Where a servo's lead leaves the case, this piece must keep out rain and spare the wires a sharp bend.

- Datum: outer face of the case wall, and the floor of the opening.
- The opening is 4.6 mm wide and 2.7 high, with 0.6 mm radii at the bottom, in a 1.6 mm wall. A flat metal face closes it from above at assembly.
- The case's soft seal crosses the top of the wall in a groove 0.65 mm deep, from 0.45 to 1.15 mm inside the outer face. It must stay pressed there too.
- Three round cores of 1.2 mm pass side by side, 1.05 mm above the floor.
- Inside, a circuit board begins 2.7 mm from the outer face.
- Grease and fuel may reach it.
- Needed: 20,000 a year.

The piece has to seal against the wall, the metal face, the case seal and three wires, so it is pressed in soft nitrile rubber, which stands grease and fuel.

The neck is moulded about 5.2 x 3.1 mm, so the opening squeezes it by 12 % each way. Its top has a step that continues the groove, and the case seal runs over it without a gap.

The hole is three joined lobes of 1.05 mm, which follow the cores and grip them. One wide slot would leave gaps between them. A slide in the mould forms it.

A flange inside, 0.8 mm thick and 5.6 wide, keeps the grommet from being pulled out and ends 0.3 mm before the board. Outside, a nose 3 mm long tapers from 5.8 to 5.2 mm in width, so the lead bends over rubber and not over the edge of the case.

The model, in CadQuery:

```python
"""Grommet. Drawn free: its neck is squeezed into the cover's notch. The wall of the case is at x = 0."""

import cadquery as cq

COVER_TOP = 3.6
SEAL_LAND = 0.45
GROOVE_W = 0.7
GROOVE_DEPTH = 0.65
GROOVE_INSET = SEAL_LAND + GROOVE_W
FLOOR_T = 0.9
COVER_WALL = 1.6
LEAD_Z = 1.95
GROMMET_NOSE_L, GROMMET_W, GROMMET_NOTCH_W, GROMMET_FLANGE_W, GROMMET_FLANGE_T, GROMMET_LIP = 3, 5.8, 4.6, 5.6, 0.8, 0.4  # the nose and its lip are outside the case, the flange inside
GROMMET_TIP_W, GROMMET_TIP_H, GROMMET_R = 5.2, 2.9, 0.6
GROMMET_SQUEEZE, GROMMET_HOLE_D, GROMMET_HOLE_PITCH = 0.12, 1.05, 1


def grommet_neck(x, height, length, swell=1):
    """A length of the grommet's neck, from its notch's floor up; the round corners lead the grommet in."""
    section = (
        cq.Sketch()
        .rect(GROMMET_NOTCH_W * swell, height * swell)
        .vertices("<Y")
        .fillet(GROMMET_R)
    )
    return cq.Workplane("YZ", origin=(x, 0, height / 2)).placeSketch(section).extrude(length)


height = COVER_TOP - FLOOR_T
base = cq.Sketch().rect(GROMMET_W, height + 2 * GROMMET_LIP).vertices().fillet(GROMMET_R)
tip = cq.Sketch().rect(GROMMET_TIP_W, GROMMET_TIP_H).vertices().fillet(GROMMET_R)
grommet = (
    cq.Workplane("YZ", origin=(0, 0, height / 2))
    .placeSketch(base, tip.moved(cq.Location(cq.Vector(0, 0, -GROMMET_NOSE_L))))
    .loft()
)

# The neck is stepped like the cover's rim, so that the case seal runs over it
for start, end, room in ((0, SEAL_LAND, height), (SEAL_LAND, GROOVE_INSET, height - GROOVE_DEPTH), (GROOVE_INSET, COVER_WALL, height)):
    grommet = grommet.union(grommet_neck(start, room, end - start, 1 / (1 - GROMMET_SQUEEZE)))

flange = cq.Workplane("XY", origin=(COVER_WALL, 0, 0)).box(
    GROMMET_FLANGE_T, GROMMET_FLANGE_W, height, centered=(False, True, False)
)
grommet = grommet.union(flange)

# Three lobes, which follow the lead's cores and grip them
for y in (-GROMMET_HOLE_PITCH, 0, GROMMET_HOLE_PITCH):
    lobe = (
        cq.Workplane("YZ", origin=(0, y, LEAD_Z - FLOOR_T))
        .circle(GROMMET_HOLE_D / 2)
        .extrude(GROMMET_NOSE_L, both=True)
    )
    grommet = grommet.cut(lobe)

result = grommet
```
